- Needed: 3,000 a year, ten in each lifter.
- The plates work in pairs, one on each side of a 60 mm square steel tube, and fix hinges, uprights and a drive mount to it.
- The tube may not be drilled; one of them is a vacuum vessel.
- One plate of a pair carries the fitting, which is welded on. Fittings take up to 18 mm to each side of the plate's middle along the tube, and up to 90 mm across it. The narrowest is a single 12 mm plate standing across the middle.
- Worst load: 13 kN pulling the fitting away from the tube, with 500 N m tipping it across the tube. If the lifter's tilt motor stalls, the pull rises to 25 kN.
- Along the tube, the next part begins 44 mm from the plate's middle.
- Indoors, painted equipment.

Since the tube can't be drilled, the bolts pass beside it. One plate serves both sides of every pair: 80 x 100 x 12 mm, laser cut from S355, with four 11 mm holes for M10.

Across the tube the holes are 72 mm apart, so each bolt passes 1 mm from the tube's side and the plate's span stays short. Along it they are 58 mm apart, which leaves 3 mm between a 16 mm bolt head and the widest fitting. The 80 mm width stays 4 mm short of the next part.

The worst bolt carries (6.5 + 500 / 72) / 2 = 6.7 kN. A stall raises this to 9.7 kN. Tightened to 25 N m above its lock nut's running torque, the bolt clamps with about 12 kN, so the joint stays shut. The plates clamp on bare steel: paint is kept off the tube there, off the faces that meet it and off the seats of the bolt heads and nuts, since it would creep and slacken the bolts. Beside the 12 mm fitting, half the plate bends with 6,700 x 23 / 1,200 mm³ = 128 MPa, or 186 MPa in a stall.

CAD program (CadQuery, mm):

```python
"""Clamp plate."""

import cadquery as cq

SIDES = (-1, 1)
CLEAR = {4: 4.5, 5: 5.5, 6: 6.6, 8: 9, 10: 11, 12: 13.5}
PLATE = 12
CLAMP = (80, 100, 58, 72, 10)


def clamp_holes(clamp):
    return [(u * clamp[2] / 2, v * clamp[3] / 2) for u in SIDES for v in SIDES]


clamp = CLAMP

plate = (
    cq.Workplane("XY")
    .rect(clamp[0], clamp[1])
    .extrude(PLATE)
    .edges("|Z")
    .fillet(4)
    .faces(">Z")
    .workplane(origin=(0, 0, PLATE))
    .pushPoints(clamp_holes(clamp))
    .hole(CLEAR[clamp[4]])
)

result = plate
```
